In the hopper of a blasting machine, S170 steel shot has to run out by gravity at about 14 kg a minute, and this part sets that rate. It sits in the hopper's flat aluminium floor, which is only 2 mm thick at its thinnest, over a 30 mm cross bore with its axis 17 mm below the floor's top. In that bore a dipper swings through 90 degrees about the axis. Its trough has an inner radius of 12 mm, is 30 mm long inside, and when shut lies with its rim 8 mm below the axis, where the stream must end. Nothing may come nearer than 1.5 mm to the moving trough. The hole in the floor is cut to suit.

The outlet has to end level with the trough's rim, 17 + 8 = 25 mm below the floor, so the nozzle is a long sleeve and not just a hole. Its length along the axis is limited by the trough: 30 mm less two gaps of 1.5 leaves 27 outside. With 1.5 mm walls the slot is 24 mm long.

I make it 10 mm wide, which I estimate passes 14 kg a minute; that must be weighed on the first machine. Outside it is 13 mm wide, so its lower corner lies at most 10.3 mm from the axis and clears the 12 mm radius by 1.7. The tightest place is the sleeve's side: with the trough swung open, its rim stands 8 mm to the side of the axis and the sleeve reaches 6.5, which leaves just the 1.5 asked for. The outside can't be made any wider.

The thin floor gives little to hold on to. A rim 1.5 mm wide and 1.5 mm thick therefore rests on it, sets the depth and adds bonding area. Stainless 304 resists rust and wears more slowly than the aluminium round it. Slot and outside are milled from the mouth, with round ends that a cutter leaves by itself.

The model, in CadQuery:

```python
"""Feed nozzle. Meters the shot, and reaches down to the rim of the dipper's trough.
Up is +y: the floor's top is at y = 142, and the cross bore's axis runs along x at y = 125, z = 82"""

import cadquery as cq

SHAFT_Z = 82
NOZZLE_W, NOZZLE_L, NOZZLE_WALL, NOZZLE_RIM, OUTLET_Y = 10, 24, 1.5, 1.5, 142  # its slot passes 14 kg of S170 shot a minute
VALVE_Y = 125
VALVE_RIM = 8


def nozzle_outline(y, wall):
    return cq.Workplane("XZ", origin=(0, y, SHAFT_Z)).slot2D(NOZZLE_L + 2 * wall, NOZZLE_W + 2 * wall)


# XZ faces -y, so negative lengths extrude up
mouth = VALVE_Y - VALVE_RIM
nozzle = (
    nozzle_outline(mouth, NOZZLE_WALL).extrude(-(OUTLET_Y - mouth))
    .union(nozzle_outline(OUTLET_Y, NOZZLE_WALL + NOZZLE_RIM).extrude(-NOZZLE_RIM))
    .cut(nozzle_outline(mouth, 0).extrude(-(OUTLET_Y + NOZZLE_RIM - mouth)))
)

result = nozzle
```
